Under a scrubbing robot, an exhaust filter cassette sits in a plastic box that opens downward. Something has to hold it up and press it evenly on its seal, and come off by hand for washing the filter.

- Cassette: 90 × 104 mm, with a solid frame a little over 4 mm wide round the pleats. When the seal is squeezed correctly, its lower face is level with the box's rim.
- Box rim: 2.5 mm wide, 0.4 mm clear of the cassette all round.
- Two M5 hand screws go into the box. From the cassette's middle, with x along its 90 mm side, they sit at (18, -58) and (-18, 58).
- The seal is 3 mm thick. Squeezed by 1 mm, it pushes back with about 30 N.
- Air leaves downward through the cassette.
- Splashed with disinfectant; about 100 mm above the floor.
- 300 a year.

Only two screws hold this part, and both are at the ends, so the long sides must press the seal by their own stiffness. A flat frame of 3 mm stainless 304 does that and stands the splashes. Each side rail is 7.5 mm wide. With 15 N spread over 109 mm it bows less than 0.1 mm between its ends. These hang on the short sides, and the corner farther from each screw, 62 mm along, drops by up to 0.25 mm. The seal keeps three quarters of its 1 mm squeeze there.

The outline, 95 × 109 mm, covers the cassette and 2.1 mm of the rim's width. Screwed home on the rim, the frame stops there, so the seal's squeeze is set by the box and not by the user's hand. The opening is 80 × 94 mm: it bears on 5 mm of the cassette's edge and leaves the pleats almost free.

Round ears of 8 mm radius carry the two 5.5 mm screw holes. The part is laser-cut and then tumbled, because people handle its edges when they wash the filter.

The part in CadQuery (millimetres):

```python
"""Filter retainer. Screwed home on the box's rim, it presses the cassette's frame evenly into the gasket."""

import cadquery as cq

FILTER = (90, 104, 22)
FILTER_WALL = 2.5
FILTER_LEDGE = 4
FILTER_RETAINER_T = 3
FILTER_EARS = [(-side * 18, side * (FILTER[1] / 2 + 6)) for side in (-1, 1)]
CLEAR = {3: 3.4, 4: 4.5, 5: 5.5, 6: 6.6, 8: 9}  # ISO 273 medium


def filter_outline(grow=0):
    return (
        cq.Workplane("XY")
        .rect(FILTER[0] + 2 * grow, FILTER[1] + 2 * grow)
        .extrude(FILTER_RETAINER_T)
        .edges("|Z")
        .fillet(6 + grow)
    )


ears = cq.Workplane("XY").pushPoints(FILTER_EARS).circle(8).extrude(FILTER_RETAINER_T)

retainer = (
    filter_outline(FILTER_WALL)
    .union(ears)
    .cut(filter_outline(-FILTER_LEDGE - 1))
    .pushPoints(FILTER_EARS)
    .circle(CLEAR[5] / 2)
    .cutBlind(FILTER_RETAINER_T)
)

result = retainer
```
